Ten controls on the front of a glue spraying machine each need a label that says what they do.

- Seven switches have round bezels of 30 mm, set 62 mm apart sideways and 63 mm apart in height.
- Two air regulators have 39 mm rings, each with a 60 mm gauge flange above it, 82 mm from centre to centre.
- The main switch has a 75 mm square plate with free space above it.
- The label sits above its control on painted steel, and must not need holes in it.
- Fingers with glue on them touch it, and it is wiped with wet cloths for years.
- One size for all ten, 1500 a year.

The tightest place decides the size. Between one switch bezel and the next above it there are 33 mm, and between a regulator's ring and its gauge 32.5 mm. A plate 15 mm high fits there with at least 17 mm to spare in all. At 40 mm wide, neighbours in a row stay 22 mm apart.

It is 0.8 mm aluminium 5052, cut by laser and anodised, which stands up to wiping where a paper or film label would lift. The 2 mm corners do not catch a cloth or a finger. The plate has no holes because it is glued to the paint.

All ten blanks are identical, so they are cut from one sheet in one run and only the wording differs.

The model, in build123d:

```python
"""Legend plate."""

from build123d import *

COVER = 0.8


def corners(box, inset=0):
    x0, y0, x1, y1 = box
    return [(x0 + inset, y0 + inset), (x1 - inset, y0 + inset), (x1 - inset, y1 - inset), (x0 + inset, y1 - inset)]


def outline(points, r=0, plane=Plane.XY):
    """A polygon with rounded corners."""
    if sum(a[0] * b[1] - a[1] * b[0] for a, b in zip(points, points[1:] + points[:1])) < 0:
        points = points[::-1]
    with BuildSketch(plane) as sketch:
        Polygon(*points, align=None)
        if r:
            fillet(sketch.vertices(), r)
    return sketch.sketch


def block(x0, x1, y0, y1, z0, z1, r=0, mode=Mode.ADD):
    extrude(outline(corners((x0, y0, x1, y1)), r, Plane.XY.offset(z0)), z1 - z0, mode=mode)


with BuildPart() as plate:
    block(-20, 20, -7.5, 7.5, 0, COVER, 2)

result = plate.part
```
